A patient's thigh rests in a rigid shell on a walking exoskeleton, and this piece lies between the two. Seen from above, the shell's inside is a 23 mm flat at the back with an arc of 72.5 mm radius on each side, and it ends about halfway round each arc. It reaches 58 mm above its middle and 45 below, but only 10 below across the back, where the calf comes up as the knee folds. Rivet heads stand 2.4 mm proud inside, and so do two M5 button screw heads, by 2.75 mm, on the flat 10 mm above the middle. Each thigh presses with about 100 N. The piece must come off for washing and must keep skin away from the shell's edges. 120 are needed a year.

Skin should meet neither metal edges nor rivets, so the liner is larger than the shell everywhere. It is cloth with a foam core, 5 mm thick, which buries the 2.4 mm rivet heads and leaves 2.25 mm over the 2.75 mm screw heads. It stands 4 mm beyond the shell's upper and lower edges.

Round the limb it follows both arcs through their full quarter circles, then runs 14 mm straight on, well past the shell's ends. Inside, it leaves 158 mm for the thigh.

The lower edge follows the shell's cut-out: 49 mm below the middle at the sides, and 14 across the back, so the knee can still fold. But at the steep sides of the cut-out both edges climb 35 mm within 5 degrees of arc, and if they climbed at the same place, the liner would cover the shell's edge by only 0.7 mm, too little to keep skin off it. So the liner's cut-out is 3 degrees, or 3.8 mm, narrower on each side, which gives 4.4 mm there. Over the back, about 158 x 76 mm, 100 N is some 8 kPa.

It is cut flat and shaped warm over a form, so it keeps the curve without pulling on the shell. Strips of hook tape hold it, and it peels off for washing.

CAD program (CadQuery, mm):

```python
"""Thigh liner."""

import math

import cadquery as cq


THIGH_CUFF = dict(radius=89, height=124, strap_z=33)
SHELL_T = 2.5
PAD_T = 5
CUFF_CORNER, SHELL_SHIFT = 14, PAD_T / 2  # the back of a cuff is two quarter circles with a flat between them
SHELL_FLAT = 2 * (CUFF_CORNER - SHELL_SHIFT)
SCOOP = (53, 58)  # the shell's cut-out climbs from 50 to 55; 3 degrees more cover its steep edges too

r = THIGH_CUFF["radius"] - CUFF_CORNER - SHELL_T - PAD_T / 2
top = THIGH_CUFF["height"] / 2
strap_low = -(THIGH_CUFF["strap_z"] + 16)
scoop_low = -14


def section(angle, low):
    """The liner's upright cross-section at this angle round the right quarter circle."""
    c, s = math.cos(math.radians(angle)), math.sin(math.radians(angle))
    inner, outer = r - PAD_T / 2, r + PAD_T / 2
    corners = [(inner, low), (outer, low), (outer, top), (inner, top)]
    return cq.Wire.makePolygon(
        [cq.Vector(SHELL_FLAT / 2 + d * c, CUFF_CORNER + d * s, z) for d, z in corners],
        close=True,
    )


def bend(first, last, first_low, last_low, steps=8):
    """A curved length of the liner; its lower edge climbs evenly from first_low to last_low."""
    sections = [
        section(first + (last - first) * k / steps, first_low + (last_low - first_low) * k / steps)
        for k in range(steps + 1)
    ]
    return cq.Workplane(obj=cq.Solid.makeLoft(sections))


# the right side, from its straight lead to the flat; it is cut back so that the knee can fold
side = (
    cq.Workplane("XY")
    .box(PAD_T, CUFF_CORNER, top - strap_low, centered=False)
    .translate((SHELL_FLAT / 2 + r - PAD_T / 2, 0, strap_low))
    .union(bend(0, SCOOP[0], strap_low, strap_low))
    .union(bend(SCOOP[0], SCOOP[1], strap_low, scoop_low))
    .union(bend(SCOOP[1], 90, scoop_low, scoop_low))
)

flat = (
    cq.Workplane("XY")
    .box(SHELL_FLAT, PAD_T, top - scoop_low, centered=(True, True, False))
    .translate((0, r + CUFF_CORNER, scoop_low))
)

result = side.union(flat).union(side.mirror("YZ"))
```
